Two pistons in one air cylinder need a fixed wall between them, so that pressure under the upper one does not push down on the lower. The wall drops through a 34 mm bore onto a shoulder, the datum, which is open inside 32.8 mm. A circlip above leaves 5.15 mm of height.

A 7.94 mm rod passes through the middle and slides 0.75 mm. It carries its own O-ring, whose centre moves between 2.2 and 2.95 mm and which needs an 8.00 mm bore to run in; the rod is put in first, so the wall is lowered over that ring. Air above reaches 6 bar, with atmosphere below. Weight matters. The quantity is 3,000 a year.

Air presses the plate onto its shoulder with 0.6 × 858 = 515 N, so the circlip only has to stop it lifting with the rod. I make it 5 mm thick, which leaves 0.15 mm of play under the circlip.

The rim is 33.94 mm across, with a groove 2.6 mm wide that leaves a 2 mm O-ring 1.75 mm to the bore. The 1.2 mm lip under the groove is the weakest place, because it alone sits on the shoulder: 5.4 N/mm on a lever of 1.4 mm gives about 30 MPa. 6061-T6 takes that easily and is light.

The 8 mm bore opens to 8.8 mm at the bottom, in a taper 0.7 mm high that eases the plate over the rod's O-ring. Above it the bore is straight over the ring's whole travel. Rim, groove and bore are turned in one chucking, then the plate is anodised against wear.

The part in CadQuery (millimetres):

```python
"""Middle plate."""

import cadquery as cq

ROD_BORE, PLAY = 8, 0.06  # bore for the rod; play of the rim in the cylinder
FINE_BREAK = 0.15
LEAD_D, LEAD_H = 0.8, 0.7  # 30 degree lead-ins for the O-rings
UPPER_BORE = 34
PISTON_GROOVE = (2.6, 1.75)
PLATE_H = 5

PLATE_D = UPPER_BORE - PLAY

plate = (
    cq.Workplane("XZ")
    .polyline([
        (ROD_BORE / 2, LEAD_H),
        ((ROD_BORE + LEAD_D) / 2, 0),
        (PLATE_D / 2, 0),
        (PLATE_D / 2, PLATE_H),
        (ROD_BORE / 2, PLATE_H),
    ])
    .close()
    .revolve(360, (0, 0, 0), (0, 1, 0))
    .faces(">Z").edges().chamfer(FINE_BREAK)
    .faces("<Z").edges(cq.selectors.RadiusNthSelector(-1)).chamfer(FINE_BREAK)
)

width, depth = PISTON_GROOVE
groove = (
    cq.Workplane("XY", origin=(0, 0, (PLATE_H - width) / 2))
    .circle(UPPER_BORE / 2)
    .circle(UPPER_BORE / 2 - depth)
    .extrude(width)
)

result = plate.cut(groove)
```
